This cross member closes the top of a home robot's battery pocket, holds a circuit board and takes the upper ends of two suspension struts. From the robot's centre, with z = 0 on its supports, it is held on M4 threads at (±22, −56) and (±76, 56) by the studs of four hexagon spacers, 8 mm across flats, which stand on it and carry the robot's upper part; the board stands on M3 standoffs at (±53, −21) and (±53, 57), its underside at z = 8. Each strut's M4 shoulder screw seats on an outward face at x = ±65, at y = 26 and z = 30, with the strut's 25 N acting at x = ±73.5, while rubber stops under (±98, 0) pass up to 70 N from each wheel at full travel. Yearly need: 20,000.

One piece has to be a flat seat, two upright brackets and two stop arms, with little height under the board. Stamped galvanised steel 2.5 mm thick does all of this; a progressive die pierces it and folds both ears in one station.

The stop arm decides the thickness. It is about 41 mm wide where it leaves the plate, at x = 57, and the stop pushes 41 mm further out: 70 × 41 / 43 mm³ = 67 MPa. That leaves room for shocks.

Each ear is 22 mm wide and reaches 7 mm above its screw. The strut's offset puts only about 11 MPa into it. The outline is notched on both sides of each ear, so the bend doesn't tear the plate.

Holes of 4.5 mm at the supports give the spacers' M4 studs play. The board's holes are 4.2 mm, for clinched standoffs. The wide rear arms reach out to the supports at x = ±76.

The model, in build123d:

```python
"""Bridge. The steel cross member: roof of the battery, seat of the motion board, top mount of both struts"""

import math
from build123d import *

BRIDGE_Z = 99.5
BRIDGE_T = 2.5
EAR_X = 65
TOWERS = [(22, -56), (-22, -56), (76, 56), (-76, 56)]
TOWER_HOLE = 4.5
MOTION_Y = 18
MOTION_HOLES = [(x, y) for x in (53, -53) for y in (39, -39)]
ARM_SLOPE = 2
STRUT_S = -26
STRUT_TOP = 129.5
SIDES = (1, -1)


def sin(angle):
    return math.sin(math.radians(angle))


def cos(angle):
    return math.cos(math.radians(angle))


def shifted(spots, x=0, y=0):
    return [(u + x, v + y) for u, v in spots]


STRUT_Y = -STRUT_S * cos(ARM_SLOPE)


def outline(*items):
    """A face through corners (x, y) or (x, y, radius); a list of three points is an arc, a longer one a spline."""
    runs = [[Vector(*p[:2]) for p in (item if isinstance(item, list) else [item])] for item in items]
    edges = []
    for run, following in zip(runs, runs[1:] + runs[:1]):
        if len(run) > 1:
            edges.append(Edge.make_three_point_arc(*run) if len(run) == 3 else Edge.make_spline(run))
        if (run[-1] - following[0]).length > 1e-6:
            edges.append(Edge.make_line(run[-1], following[0]))
    face = Face(Wire(edges))
    for x, y, radius in (item for item in items if isinstance(item, tuple) and len(item) == 3):
        face = face.fillet_2d(radius, [min(face.vertices(), key=lambda v: math.hypot(v.X - x, v.Y - y))])
    return face if face.normal_at().Z > 0 else Face(Wire([e.reversed() for e in face.outer_wire().order_edges()][::-1]))


def oblong(w, h, r=0, at=(0, 0)):
    return outline(*[(at[0] + u * w / 2, at[1] + v * h / 2, *([r] if r else [])) for u, v in ((-1, -1), (1, -1), (1, 1), (-1, 1))])


def turned(*items, at=Location()):
    """The solid that an outline of (radius, z) sweeps about z."""
    return at * Solid.revolve(Plane.XZ * outline(*items), 360, Axis.Z)


def prism(face, root, tip, draft=0):
    """The face at height root, drawn out to tip; with draft it narrows on the way."""
    face = Pos(0, 0, root) * face
    if not draft:
        return Solid.extrude(face, (0, 0, tip - root))
    if tip > root:
        return Solid.extrude_taper(face, (0, 0, tip - root), draft)
    return prism(Pos(0, 0, -root) * face, root, 2 * root - tip, draft).mirror(Plane.XY.offset(root))


def peg(d, root, tip, draft=0):
    """A pin of diameter d at its tip, which grows toward its root by the draft."""
    grow = abs(tip - root) * math.tan(math.radians(draft))
    return turned((0, root), (d / 2 + grow, root), (d / 2, tip), (0, tip))


def at_each(spots, solid, on=Location()):
    return [on * Pos(*spot) * solid for spot in spots]


def cut(solids):
    add(solids, mode=Mode.SUBTRACT)


def holes(spots, d, mouth, floor, draft=0, on=Location()):
    cut(at_each(spots, peg(d, mouth, floor, draft), on))


ALONG_X = Plane.YZ.location  # sketch (y, z), drawn out along +x
ALONG_FRONT = Plane.XZ.location  # sketch (x, z), drawn out along -y
BRIDGE_HALF = [(30, -64, 5), (34, -31, 5), (66, -31, 5), (106, -22, 5), (106, 10, 4), (57, 10, 1.5), (57, 41, 1.5), (84, 41, 4), (84, 73, 5)]
BRIDGE_OUTLINE = BRIDGE_HALF + [(-x, y, r) for x, y, r in BRIDGE_HALF[::-1]]
EAR_W, EAR_OVER, EAR_R, STANDOFF_HOLE, EYE_HOLE = 22, 7, 5, 4.2, 4.2


def bent_flange(x, length, y0, y1, thick, radius):
    """A sheet's bend that rises from z = 0 with its outer face at x, and its flange up to length."""
    s, outer = math.copysign(1, x), radius + thick
    arc = lambda r: [(x - s * outer + s * r * sin(a), outer - r * cos(a)) for a in (0, 45, 90)]
    return ALONG_FRONT * prism(outline(arc(outer), (x, length), (x - s * thick, length), arc(radius)[::-1]), -y1, -y0)


eye = STRUT_TOP - BRIDGE_Z
with BuildPart() as part:
    extrude(outline(*BRIDGE_OUTLINE), BRIDGE_T)
    add(prism(oblong(2 * (EAR_X - 2 * BRIDGE_T), EAR_W, 0, (0, STRUT_Y)), 0, BRIDGE_T))
    add([bent_flange(s * EAR_X, eye + EAR_OVER, STRUT_Y - EAR_W / 2, STRUT_Y + EAR_W / 2, BRIDGE_T, BRIDGE_T) for s in SIDES])
    fillet(part.edges().filter_by(Axis.X).group_by(Axis.Z)[-1], EAR_R)
    holes(TOWERS, TOWER_HOLE, 0, BRIDGE_T)
    holes(shifted(MOTION_HOLES, 0, MOTION_Y), STANDOFF_HOLE, 0, BRIDGE_T)
    holes([(STRUT_Y, eye)], EYE_HOLE, -EAR_X, EAR_X, on=ALONG_X)

result = part.part
```
